- Part of a small moving-coil motor that sets the force of a bonding tool. It leads the flux of a disc magnet outward through the coil.
- Datum: the magnet's free face. The magnet is 18 mm in diameter, 10 thick and magnetised along its axis; the part is fixed to this face.
- The coil's former has a bore of 20 mm and needs about 1 mm of room all round, as it tilts slightly.
- The winding is 10 mm long. At rest it reaches from 1 mm below the datum to 9 mm above; in work it moves 1.7 mm toward the magnet.
- The former's closed end comes within 7 mm of the datum.
- A steel cup of 27.2 mm bore returns the flux; its rim will follow this part's top.
- Useful flux: about 0.185 mWb. The force per ampere should stay constant over the stroke.
- Dry, clean air; 60 a year.

Flux needs soft iron, and S235 is soft enough here. A disc turned from bar is all the job asks.

The diameter is the magnet's own 18 mm. That uses its whole face and leaves the 1 mm of room inside the 20 mm former.

The thickness is 5 mm. The winding then overlaps the plate at both ends throughout: by 1 and 4 mm at rest, and by 2.7 and 2.3 mm at the end of the stroke. Turns that leave the flux at one end are replaced at the other, so their number stays the same and the force per ampere hardly changes. The top also stays 2 mm clear of the former's closed end.

The rim's area is π x 18 x 5 = 283 mm², so 0.185 mWb makes 0.65 T there, far from saturating steel. The disc has no hole, which would only take iron from the flux path; it is glued to the magnet.

CAD program (build123d, mm):

```python
"""Pole plate."""

from functools import cache
from build123d import *

Z = Vector(0, 0, 1)
ADD = Mode.ADD
ORIGIN = (0, 0, 0)


def rect(u0, u1, v0, v1, radius=0):
    return [(u0, v0, radius), (u1, v0, radius), (u1, v1, radius), (u0, v1, radius)]


FORCE_MAGNET = (18, 10)
POLE_PLATE = 5


def outline(points):
    """A sketch through (u, v) or (u, v, corner radius)."""
    face = Face(Wire.make_polygon([p[:2] for p in points]))
    for u, v, radius in (p for p in points if len(p) == 3 and p[2]):
        face = face.fillet_2d(radius, [face.vertices().sort_by_distance((u, v, 0))[0]])
    return face


def turned(points, at=ORIGIN, way=Z, mode=ADD):
    """Revolves an outline of (radius, length along the axis)."""
    revolve(Plane(at, z_dir=way).location * Plane.XZ.location * outline(points), Axis(at, way), mode=mode)


@cache
def make_ring(bore, outside, height):
    """A ring, or a solid disc where the bore is 0."""
    with BuildPart() as part:
        turned(rect(bore / 2, outside / 2, 0, height))
    return part.part


result = make_ring(0, FORCE_MAGNET[0], POLE_PLATE)
```
